Between the sensing diaphragm and the valve poppet of an air regulator runs a push rod, which also has to carry outlet pressure to the space under the poppet's tail and to close a relief hole. Measured upward from the poppet's top, it sits firmly in a 3 mm hole that opens into that space 6 mm down; it passes through a valve seat of 12 mm bore ending at 7 mm, where air jets in at the bottom edge, and through a 4.2 mm guide from 15.8 to 22.8 mm; at 25.3 mm the diaphragm's plate begins with a 90° cone, 5 mm wide at its mouth, leading to the 1.5 mm relief hole. The stroke is 2.5 mm, the push at most about 70 N, the air damp and between -10 and 60 °C, and 60,000 rods are required annually.

Damp air and a sliding fit call for stainless steel, and 303 turns well. The rod keeps the surface and 4 mm diameter of bright bar, which leaves 0.1 mm of clearance all round in the guide; only the ends are turned.

The top is a ball of 2 mm radius. In the 90° cone it touches on a circle 2.8 mm across, outside the relief hole, and it still seals if the rod leans within its guide. The tip stands 27.0 mm above the poppet.

The foot is 3.03 mm thick, a 0.03 mm press fit, and its shoulder sets the height. It is 5.5 mm long, so it ends inside the 6 mm hole.

A 1.5 mm hole runs up from the foot to a cross hole 5 mm above the poppet. There it takes outlet pressure from above the jet. The section left at the cross hole is about 7 mm², so 70 N gives only 10 MPa.

CAD program (CadQuery, mm):

```python
"""Valve pin. Origin: the shoulder. Its holes lead outlet pressure under the poppet's tail, from above where the seat's jet strikes it."""

from math import radians, sqrt, tan
import cadquery as cq

DIAPHRAGM_Z = 16
SEAT_Z = -9
LEAD_IN = 0.5
RELIEF_HUB = 2.5
RELIEF_MOUTH = 5
SEAT_FLANGE_T = 1.5
LIP_H = 1.5
BITE = 0.2
PIN_D, FOOT_D, FOOT_H, FOOT_PRESS, BALANCE_D, BALANCE_AT = 4, 3, 5.5, 0.03, 1.5, 5
POPPET_Z = SEAT_Z - SEAT_FLANGE_T - LIP_H + BITE
PIN_H = DIAPHRAGM_Z - RELIEF_HUB + RELIEF_MOUTH / 2 - PIN_D / 2 * (sqrt(2) - 1) - POPPET_Z  # the ball end lies in a 90 degree cone


def lean(length, degrees=0.6):
    """How far a drafted wall moves over its length."""
    return length * tan(radians(degrees))


r, foot, depth = PIN_D / 2, (FOOT_D + FOOT_PRESS) / 2, BALANCE_AT + 1
pin = (
    cq.Workplane("XZ")
    .moveTo(BALANCE_D / 2, -FOOT_H)
    .lineTo(foot - 0.2, -FOOT_H)
    .lineTo(foot, LEAD_IN - FOOT_H)
    .lineTo(foot, 0)
    .lineTo(r, 0)
    .lineTo(r, PIN_H - r)
    .threePointArc((r / sqrt(2), PIN_H - r + r / sqrt(2)), (0, PIN_H))
    .lineTo(0, depth + lean(BALANCE_D / 2, 31))
    .lineTo(BALANCE_D / 2, depth)
    .close()
    .revolve(360, (0, 0), (0, 1))
)
cross_hole = (
    cq.Workplane("XY")
    .cylinder(2 * PIN_D, BALANCE_D / 2)
    .rotate((0, 0, 0), (0, 1, 0), 90)
    .translate((0, 0, BALANCE_AT))
)

result = pin.cut(cross_hole)
```
